This part carries a 3.3 kg monitor with a VESA 100 mount (four M4 on a 100 mm square) and lets it tilt by hand through 60°, from upright to facing 60° downward. From the tilt axis, a block 40 mm wide with a nose of 18 mm radius holds an M8 bolt, with a 1.5 mm friction washer on each cheek, and springs on the bolt squeeze the joint with 1,900 N for 5 Nm of drag. A 5 mm pin stands 4.5 mm out of one cheek, the left one as one faces the screen. It is 12.5 mm from the axis, level with it and on the side away from the monitor, and has to end the tilt both ways, even when a hand pushes with 100 N on the screen's lower edge, 188 mm from the axis. Forty a year are needed.

A plate with two bent ears does it in one piece of 3 mm S355. The ears stand 43 mm apart, the block plus its two washers, and are thin enough to be drawn onto the washers by the springs.

The monitor's face lies 26 mm from the axis. With the plate's thickness off, the block's nose still clears it by 5 mm.

One ear has an arc slot for the pin. At the stop the pin sees (100 × 188 − 5,000) / 12.5 = 1,100 N, and on 5 × 3 mm that is 74 MPa, harmless in this steel. Outside the slot 2.8 mm of ear remain.

The plate is 120 mm square with a waist, since the ears are folded up from the waist's edges. The 8.2 mm pivot holes are drilled in line after bending, because bends are never exact enough to line up two finished holes.

The model, in build123d:

```python
"""Monitor plate."""

from math import acos, atan2, cos, degrees, hypot, radians, sin
from build123d import *

UP = (0, 0, 1)
FORE = (1, 0, 0)
NEAR = (0, -1, 0)
HANGING = (Align.CENTER, Align.CENTER, Align.MAX)
CLEAR = {3: 3.4, 4: 4.5, 5: 5.5, 6: 6.6, 8: 9, 10: 11, 12: 12.5}
STOUT = 3
SLOT_PLAY = 0.2  # a side, round each stop pin


def at(point, axis=UP):
    """A place whose z points along axis: out of the face that a screw bears on."""
    return Plane(origin=point, z_dir=axis).location


def sunk(places, depth):
    """The same places, further along their screws."""
    return [place * Pos(0, 0, -depth) for place in places]


def polar(radius, angle):
    return radius * cos(radians(angle)), radius * sin(radians(angle))


TILT_RANGE = 60
TILT_W = 40
TILT_NOSE = 18
TILT_STOP_R = 12.5
TILT_WASHER = 1.5
TILT_OFF = 26
EAR_ROOT = 26
VESA = 100
TILT_Y = TILT_W / 2 + TILT_WASHER + STOUT
TILT_PIN = (5, 20)
vesa_holes = [at((-TILT_OFF, y, z), FORE) for y in (-VESA / 2, VESA / 2) for z in (-VESA / 2, VESA / 2)]  # VESA 100


def bore(places, d, depth):
    """Holes from each place along its screw's way."""
    with Locations(*places):
        Cylinder(d / 2, depth, align=HANGING, mode=Mode.SUBTRACT)


def outline(corners):
    """A face through corners (x, y) or (x, y, radius), whichever way round they run."""
    turn = sum(a[0] * b[1] - b[0] * a[1] for a, b in zip(corners, [*corners[1:], corners[0]]))
    face = Face(Wire.make_polygon([corner[:2] for corner in corners[:: 1 if turn > 0 else -1]]))
    for x, y, radius in (corner for corner in corners if len(corner) == 3):
        face = face.fillet_2d(radius, [face.vertices().sort_by_distance((x, y, 0))[0]])
    return face


def stop_slot(plane, radius, pin, middle, sweep, depth):
    """The arc slot in which a stop pin turns through sweep degrees."""
    arc = sweep - 2 * degrees(SLOT_PLAY / radius)
    with BuildSketch(plane) as slot:
        SlotArc(Edge.make_circle(radius, start_angle=middle - arc / 2, end_angle=middle + arc / 2), pin + 2 * SLOT_PLAY)
    extrude(slot.sketch, amount=depth, dir=plane.z_dir, mode=Mode.SUBTRACT)


def fold(a, b, inward, t, angle=90, radius=None):
    """Bends the sheet at the edge a-b of its outer face toward inward, and gives the plane in which it runs on: x along the bend, y away from it."""
    a, b, radius = Vector(a), Vector(b), radius or t
    edge = Plane(origin=a, x_dir=b - a, z_dir=inward)
    hinge = Axis(a + edge.z_dir * (t + radius if angle > 0 else -radius), edge.x_dir if angle > 0 else -edge.x_dir)
    revolve(Face(Wire.make_polygon([a, b, b + edge.z_dir * t, a + edge.z_dir * t])), hinge, abs(angle))
    turn = Axis((0, 0, 0), hinge.direction)
    return Plane(origin=hinge.position + (a - hinge.position).rotate(turn, abs(angle)), x_dir=edge.x_dir, z_dir=edge.z_dir.rotate(turn, abs(angle)))


def leaf(plane, corners, t):
    """A flat stretch of sheet on a plane."""
    extrude(plane * outline(corners), amount=t, dir=plane.z_dir)


t, y, ear, edge = STOUT, TILT_Y - 2 * STOUT, EAR_ROOT, VESA / 2 + 10
back = Plane.YZ.offset(-TILT_OFF)
half = [(y, ear + 6, 2), (edge, ear + 6, 6), (edge, edge, 8), (-edge, edge, 8), (-edge, ear + 6, 6), (-y, ear + 6, 2)]
with BuildPart() as plate:
    leaf(back, half + [(-a, -b, r) for a, b, r in half], t)
    for side in (-1, 1):
        fold(*[(-TILT_OFF, side * y, ear), (-TILT_OFF, side * y, -ear)][::side], FORE, t)
        with BuildSketch(Plane.XZ.offset(side * (TILT_Y - t / 2))):
            root, lean = 2 * t - TILT_OFF, degrees(atan2(ear, 2 * t - TILT_OFF) - acos(TILT_NOSE / hypot(ear, TILT_OFF - 2 * t)))
            add(outline([(root, -ear), polar(TILT_NOSE, -lean), polar(TILT_NOSE, lean), (root, ear)]))
            Circle(TILT_NOSE)
        extrude(amount=t / 2, both=True)
    bore([at((0, -TILT_Y, 0), NEAR)], 8.2, 2 * TILT_Y)
    stop_slot(Plane.XZ.offset(-TILT_Y), TILT_STOP_R, TILT_PIN[0], -TILT_RANGE / 2, TILT_RANGE, t)
    bore(sunk(vesa_holes, -t), CLEAR[4], t)

result = plate.part
```
